- Lifts one corner of a 60 g quadcopter; turns anticlockwise seen from above.
- Datum: the shaft's axis, at the top of the motor can. Sizes in mm.
- Shaft: diameter 1.0, standing 6 above the can. The propeller must hold by itself, and pull off for replacement.
- The fixed motor pod ends at z 1.1, and the body's roof, which the blades cross, at z 1.6.
- Nearest rotor axes: 91.4 and 92 away with the arms open. Folded, the next axis on the same side is only 12 away, at the same height, and the two propellers must lie past each other. The product must fit a 180 square, which allows a diameter of up to 87.
- 15 g of lift in hover, about 25 g at most; 1.4 mN·m available; up to 16,500 rpm.
- Blades strike furniture and carpet.
- 400,000 a year.

Blades that hit furniture should bend before they snap, so I choose PA6, moulded in one piece.

- Two blades sweep just under 70 mm. Hover power falls as diameter grows, and this still leaves over 21 mm to the next disc.
- The chord is about 10.7 mm at 15 mm radius and narrows outward. Pitch falls from about 15° there to 10° near the tip, where the blade moves faster. With the arms folded, two neighbours turned about 14° apart pass each other by about 0.7 mm, so the chord has no room to grow.
- Thickness drops from 1.3 mm at the root to under 0.5 mm at the tip, so material sits where bending is greatest. The edges keep a 0.25 mm land that the mould can fill.
- The bore has three flats on a 0.9 mm circle. They grip the 1.0 mm shaft over about 4 mm and give more easily than a full round bore.
- The hub starts at z 1.5, 0.4 mm above the pod.

The part in build123d (millimetres):

```python
"""Propeller CCW. Heights count from the floor under the product: the brief's datum, the top of the motor can, is at z 36.2."""

import math
from build123d import *

RIB_DRAFT = 0.6
POD_TOP, HUB_TOP = 37.3, 45.1
ARM_WALL = 1.1
SHAFT_L = 6
MOTOR_TOP = POD_TOP - ARM_WALL
BLADE = [(0, 1.5, 41.5, -1.3, 40.3, 1.3), (5, 3.1, 41.7, -4.7, 39.3, 1.1), (10, 3.5, 41.8, -6.7, 38.7, 1.0),
         (15, 3.4, 41.6, -6.9, 38.8, 0.85), (20, 2.9, 41.4, -5.7, 39.3, 0.7), (25, 2.3, 41.2, -4.5, 39.8, 0.6),
         (30, 1.6, 41.1, -3.7, 40.1, 0.5), (35, 0.8, 41, -3.2, 40.3, 0.45)]
AEROFOIL = {0: 0, 0.04: 0.6, 0.15: 1, 0.5: 1, 0.78: 0.9, 0.9: 0.52, 1: 0}  # share of the chord: share of the thickness over the edges'
BLADE_EDGE, CAMBER = 0.25, 0.04             # the edges keep a land
SPINNER_D, SPINNER_FOOT_D, SPINNER_BOTTOM, SPINNER_WAIST = 3.9, 3.2, 37.7, 39.4
SPINNER_BORE, SPINNER_FLATS_D = 1.1, 0.9    # three flats grip the shaft


def tan(angle):
    return math.tan(math.radians(angle))


def peg(d, z0, z1, mode=Mode.ADD, draft=RIB_DRAFT):
    """A post or hole that narrows from z0 to z1."""
    radii = [d / 2, d / 2 - abs(z1 - z0) * tan(draft)]
    with Locations((0, 0, (z0 + z1) / 2)):
        if draft:
            Cone(*(radii if z1 > z0 else radii[::-1]), abs(z1 - z0), mode=mode)
        else:
            Cylinder(d / 2, abs(z1 - z0), mode=mode)


def lead_in(d, z, way, size=0.3):
    """The chamfer at the mouth z of a bore that runs up (1) or down (-1)."""
    peg(d + 2 * size, z, z + way * (size + 0.1), Mode.SUBTRACT, 45)


def camber_line(row, share, side=0):
    """The point at that share of a blade section's chord: on its mean line, or on its upper (1) or lower (-1) face."""
    _, lead_y, lead_z, trail_y, trail_z, thick = row
    rise = 4 * CAMBER * (lead_y - trail_y) * share * (1 - share)
    if side:
        rise += side * (BLADE_EDGE + (thick - BLADE_EDGE) * AEROFOIL[share]) / 2
    return lead_y + (trail_y - lead_y) * share, lead_z + (trail_z - lead_z) * share + rise


r, dome = SPINNER_D / 2, HUB_TOP - SPINNER_D / 2
with BuildPart() as blade:
    for row in BLADE:
        upper, lower = [[camber_line(row, share, side) for share in AEROFOIL] for side in (1, -1)]
        with BuildSketch(Plane.YZ.offset(row[0])):
            with BuildLine():
                Spline(*upper)
                Line(upper[-1], lower[-1])
                Spline(*lower[::-1])
                Line(lower[0], upper[0])
            make_face()
    loft()
    tip, lead, _, trail, _, _ = BLADE[-1]
    with BuildSketch():  # rounded corners of the tip
        with BuildLine():
            FilletPolyline((tip - 3, lead + 0.7), (tip - 0.1, lead), (tip - 0.1, trail + 0.1), (tip - 3, trail - 0.5), radius=1)
            Polyline((tip - 3, trail - 0.5), (tip + 2, trail - 2), (tip + 2, lead + 2), (tip - 3, lead + 0.7))
        make_face()
    extrude(amount=HUB_TOP, mode=Mode.SUBTRACT)
with BuildPart() as propeller:
    with BuildSketch(Plane.XZ):
        with BuildLine():
            Polyline((0, HUB_TOP), (0, SPINNER_BOTTOM), (SPINNER_FOOT_D / 2, SPINNER_BOTTOM), (r, SPINNER_WAIST), (r, dome))
            RadiusArc((r, dome), (0, HUB_TOP), -r)
        make_face()
    revolve(axis=Axis.Z)
    with PolarLocations(0, 2):
        add(blade.part)
    with BuildSketch(Plane.XY.offset(SPINNER_BOTTOM)):  # seat of the 1 mm shaft
        Circle(SPINNER_BORE / 2)
        RegularPolygon(SPINNER_FLATS_D / 2, 3, major_radius=False, mode=Mode.INTERSECT)
    extrude(amount=MOTOR_TOP + SHAFT_L - SPINNER_BOTTOM, mode=Mode.SUBTRACT)
    lead_in(SPINNER_FLATS_D, SPINNER_BOTTOM, 1)

result = propeller.part
```
